Dust gets into an actuator's rear cap round its two cable sockets. Please close the gaps from inside.

Datum: the centre of the cap's inner floor, a 32 mm circle with a 9 mm boss in the middle. The sockets come through the floor as the cap is closed, both with their long side across the X axis. At X = +11 mm: 11 × 5 mm with round ends. At X = −11 mm: 9.9 × 5 mm with 0.8 mm corners. Their openings are chamfered to 13.2 × 7.2 and 12.5 × 7.6 mm at the floor. Four M2 holes go right through the cap, at X = ±11 and Y = ±8 mm; dust must not come in there either. About 4 mm of height is free above the floor. There is no pressure and no water. We fit one in each of 1,000 units a year, and there is no money for a tool.

A single flat sheet can close all six openings, so that is what this is: closed-cell foam, 1.5 mm thick, bonded to the cap's floor. Laser cutting needs no tool.

Each socket hole is cut 0.7 mm smaller than its socket, 10.3 × 4.3 and 9.2 × 4.3 mm. The foam stretches by 0.35 mm a side and hugs the socket, bridging the chamfered gap round it. It is soft enough to let the sockets push through as the cap closes.

Where nothing has to seal, the fit is loose so that the sheet lies flat: 31.8 mm outside in the 32 mm floor, and a 9.2 mm hole over the boss. The sheet has no holes at the four M2 positions, so it covers them from behind. The narrowest strip, between the square socket's corner and the rim, is about 2 mm wide, enough to handle without tearing.

CAD program (OpenSCAD, mm):

```openscad
// Socket gasket. Hugs both sockets, and keeps dust out of their openings and of the cap's four M2 holes.

$fn = 96;

CAVITY_D = 32;
STUD_BOSS_D = 9;
SOCKET_X = 11;
POWER_W = 11;
POWER_H = 5;
SIGNAL_W = 9.9;
SIGNAL_H = 5;
SIGNAL_R = 0.8;
GASKET_T = 1.5;
GASKET_GRIP = 0.7;
GASKET_PLAY = 0.2;

module power_outline(oversize) {
    translate([SOCKET_X, 0])
        hull()
            for (side = [-1, 1])
                translate([0, side * (POWER_W - POWER_H) / 2])
                    circle(d = POWER_H + oversize);
}

module signal_outline(oversize) {
    r = SIGNAL_R + oversize / 2;
    translate([-SOCKET_X, 0])
        offset(r = r)
            square([SIGNAL_H + oversize - 2 * r, SIGNAL_W + oversize - 2 * r], center = true);
}

module gasket() {
    linear_extrude(height = GASKET_T)
        difference() {
            circle(d = CAVITY_D - GASKET_PLAY);
            circle(d = STUD_BOSS_D + GASKET_PLAY);
            power_outline(-GASKET_GRIP);
            signal_outline(-GASKET_GRIP);
        }
}

gasket();
```
